Under the left side of a camera aircraft, a removable belly panel closes an opening of 110.4 x 128.4 mm with 8 mm corner radii and also carries the video computer, 120 g, which sees 11 g (13 N) when the parachute opens. Taking the opening's centre as datum, with y aft, the frame round it has a ledge 9 mm wide, 1.3 mm below the outer surface, and M3 threads at (±47, ±56) in bosses of 11 mm, each at the foot of a conical seat that is 7.4 mm wide at 2.8 mm below the outer surface and opens outward at 90°; the computer's two ear screws are at (0, ±40), and its base is level, about 17 mm above the panel's inner face at the front screw and 23 mm at the rear. The outside must lie flush with the gently curved belly, and 120 panels are made a year.

It is both a flush skin panel and a bracket, so I print it in PA12 with its posts in place.

The panel is 110 x 128 mm, which leaves a 0.2 mm gap all round, and 1.2 mm thick, so it sits on the ledge with 0.1 mm to spare. An M3 countersunk head is deeper than that wall. Each corner therefore has a conical pad that reaches 2.8 mm below the outer face, and the screws end flush.

Two 9 mm posts with holes for M3 inserts rise to one level, the rear one about 6 mm taller because the belly falls away there. A thin panel would bend under the computer's 13 N, so a rib 3 mm wide and 3.3 mm high runs round the inside. It stands 1 mm clear of the ledge and steps round the frame's bosses.

The part in CadQuery (millimetres):

```python
"""Left front cover, drawn about the aircraft's datum: x to the right from the centre line, y aft from the nose face, z up from the thrust line.

The opening's centre is at x = -184, y = 277.
"""

import math
import cadquery as cq

DEPTH_AT = (0.06, 0.25, 0.55, 0.85)  # shares of the chord at which a row gives its depths
ROWS = [  # inside of the skins: x; y and z of the leading and trailing edge; four depths below the chord; four heights above it
    (0, -32, 843, 0, -20, 36, 48, 47, 24, 39, 78, 92, 37),
    (30, -1, 840, 0, -20, 35, 47, 46, 24, 41, 77, 91, 37),
    (70, 42, 828, 1, -21, 31, 45, 42, 22, 40, 72, 88, 35),
    (130, 97, 801, 4, -21, 25, 38, 36, 19, 35, 65, 80, 31),
    (210, 150, 757, 7, -20, 19, 28, 28, 14, 29, 55, 66, 23),
    (300, 201, 736, 7, -18, 16, 21, 24, 10, 24, 45, 49, 14),
    (400, 256, 738, 6, -17, 14, 21, 22, 9, 21, 37, 33, 9),
    (500, 311, 749, 5, -16, 13, 21, 20, 9, 19, 33, 27, 7),
    (620, 376, 779, 4, -16, 12, 20, 19, 9, 17, 30, 24, 6),
    (1800, 1048, 1193, 4, 0, 3, 5, 4, 2, 5, 9, 7, 2),
]
SKIN = 0.5
FRONT_COVER = [(137, 221), (231, 221), (231, 333), (137, 333)]  # corner screws, on the right side
MARGIN = 8  # edge distance
COVER_T = 1.2
LEDGE = 9
LAP = 4.5
MID_COVER = SKIN - COVER_T / 2
HEAD, CLEAR, PAD, PAD_D, BOSS_D = 6.72, 3.4, 2.8, 7, 11  # M3 screws with ISO 10642 heads
POST_D, POST_HOLE, COVER_RIB = 9, 6, (3, 4)  # posts that carry units; width and depth of a cover's rib
COMPUTER_L, COMPUTER_AT = 70, (184, 277, -9)  # length of its case, along y; middle of its underside, on the right side
EAR = 5


def row_slopes():
    """Slopes of a fair curve through the rows: level on the centre line, straight from the last row but one."""
    steps = [b[0] - a[0] for a, b in zip(ROWS, ROWS[1:])]
    rates = [[(v - u) / h for u, v in zip(a, b)] for a, b, h in zip(ROWS, ROWS[1:], steps)]
    slopes = [[1] + [0] * 12, *rates[1:], rates[-1]]
    for _ in range(30):
        for k in range(1, len(ROWS) - 2):
            a, b = steps[k - 1], steps[k]
            slopes[k] = [
                (3 * (b * p + a * q) - b * s - a * t) / (2 * (a + b))
                for p, q, s, t in zip(rates[k - 1], rates[k], slopes[k - 1], slopes[k + 1])
            ]
    return slopes


SLOPES = row_slopes()


def row(x):
    """The row at any x, without its x."""
    k = next(k for k in range(1, len(ROWS)) if x < ROWS[k][0])
    h = ROWS[k][0] - ROWS[k - 1][0]
    t = (x - ROWS[k - 1][0]) / h
    ends = zip(ROWS[k - 1], ROWS[k], SLOPES[k - 1], SLOPES[k])
    return [
        (1 + 2 * t) * (1 - t) ** 2 * a + t * (1 - t) ** 2 * h * p + t * t * (3 - 2 * t) * b + t * t * (t - 1) * h * q
        for a, b, p, q in ends
    ][1:]


def profile(x, s):
    """y and z on the lower section at x; s is the root of the share of the chord."""
    lead, trail, z0, z1, *depths = row(x)
    u = s * s
    depth = sum(
        d * s * (1 - u) / (math.sqrt(a) * (1 - a)) * math.prod((u - b) / (a - b) for b in DEPTH_AT if b != a)
        for a, d in zip(DEPTH_AT, depths[:4])
    )
    return lead + (trail - lead) * u, z0 + (z1 - z0) * u - depth


def normal(x, s):
    (ya, za), (yb, zb) = profile(x - 0.05, s), profile(x + 0.05, s)
    (yc, zc), (yd, zd) = profile(x, s - 1e-4), profile(x, s + 1e-4)
    n = ((yb - ya) * (zd - zc) - (zb - za) * (yd - yc), -0.1 * (zd - zc), 0.1 * (yd - yc))
    return tuple(-v / math.hypot(*n) for v in n)


def s_at(x, y):
    lead, trail = row(x)[:2]
    return math.sqrt((y - lead) / (trail - lead))


def height(x, y, out):
    s = s_at(x, y)
    return profile(x, s)[1] + out / normal(x, s)[2]


def spaced(a, b, count):
    return [a + (b - a) * k / count for k in range(count + 1)]


def fair(points):
    return cq.Edge.makeSpline([cq.Vector(*p) for p in points], parameters=spaced(0, 1, len(points) - 1))


def on_skin(x, y):
    """A place on the skin, with z pointing out."""
    return cq.Location(cq.Plane(origin=(x, y, height(x, y, SKIN)), normal=normal(x, s_at(x, y))))


def chordwise(x, y0, y1, out, count=10):
    lead, trail = row(x)[:2]
    ys = [lead + (trail - lead) * s * s for s in spaced(s_at(x, y0), s_at(x, y1), count)]
    return [(x, y, height(x, y, out)) for y in ys]


def layer(out0, out1):
    """Over the cover and a little more: what lies between two distances from the mould line."""
    xs, ys = zip(*FRONT_COVER)
    reach = MARGIN + LAP + 4
    x0, x1, y0, y1 = min(xs) - reach, max(xs) + reach, min(ys) - reach - 4, max(ys) + reach
    sections = []
    for x in spaced(x0, x1, round((x1 - x0) / 20)):
        lead = row(x)[0] + 6
        start = (y0 + lead + math.hypot(y0 - lead, 8)) / 2
        face = chordwise(x, start, y1, out0)
        back = chordwise(x, start, y1, out1)[::-1]
        sections.append(
            cq.Wire.assembleEdges(
                [
                    fair(face),
                    cq.Edge.makeLine(cq.Vector(*face[-1]), cq.Vector(*back[0])),
                    fair(back),
                    cq.Edge.makeLine(cq.Vector(*back[-1]), cq.Vector(*face[0])),
                ]
            )
        )
    return cq.Workplane(obj=cq.Solid.makeLoft(sections))


def turned(outline):
    """A round piece from its half section, as (diameter, z) corners."""
    return (
        cq.Workplane("XZ")
        .polyline([(d / 2, z) for d, z in outline])
        .close()
        .revolve(360, (0, 0), (0, 1))
        .val()
    )


def within(more):
    """The area inside the frame's ledge and its bosses, as a tall body."""
    base = cq.Workplane("XY", origin=(0, 0, -130))
    bosses = base.pushPoints(FRONT_COVER).circle(BOSS_D / 2 + 3 + more).extrude(260)
    return (
        cq.Workplane("XY", origin=(0, 0, -130))
        .polyline(FRONT_COVER)
        .close()
        .offset2D(MARGIN - LEDGE - 1 - more, "intersection")
        .extrude(260)
        .cut(bosses)
    )


# A flush cover with a pad under each countersink
outline = cq.Workplane("XY", origin=(0, 0, -130)).polyline(FRONT_COVER).close().offset2D(MARGIN).extrude(260)
cover = layer(SKIN, SKIN - COVER_T).intersect(outline)

pad = turned([(0, -PAD), (PAD_D, -PAD), (PAD_D + 2 * PAD - COVER_T, -COVER_T / 2), (0, -COVER_T / 2)])
countersink = turned([(0, 1), (HEAD + 2, 1), (CLEAR, (CLEAR - HEAD) / 2), (CLEAR, -PAD - 1), (0, -PAD - 1)])
screws = [on_skin(x, y) for x, y in FRONT_COVER]
for spot in screws:
    cover = cover.union(cq.Workplane(obj=pad.moved(spot)))
for spot in screws:
    cover = cover.cut(cq.Workplane(obj=countersink.moved(spot)))

# A rib that runs round just inside the frame's ledge and its bosses
rib = layer(MID_COVER, -COVER_RIB[1]).intersect(within(0).cut(within(COVER_RIB[0])))
cover = cover.union(rib)

# Posts with holes for inserts, trimmed at the middle of the cover's wall
post_points = [(0, way * (COMPUTER_L / 2 + EAR)) for way in (-1, 1)]
post_holes = cq.Workplane("XY", origin=COMPUTER_AT).pushPoints(post_points).circle(2).extrude(-POST_HOLE)
posts = (
    cq.Workplane("XY", origin=COMPUTER_AT)
    .pushPoints(post_points)
    .circle(POST_D / 2)
    .extrude(-60)
    .cut(post_holes)
    .intersect(layer(MID_COVER, -60))
)
cover = cover.union(posts)

result = cover.mirror("YZ")
```
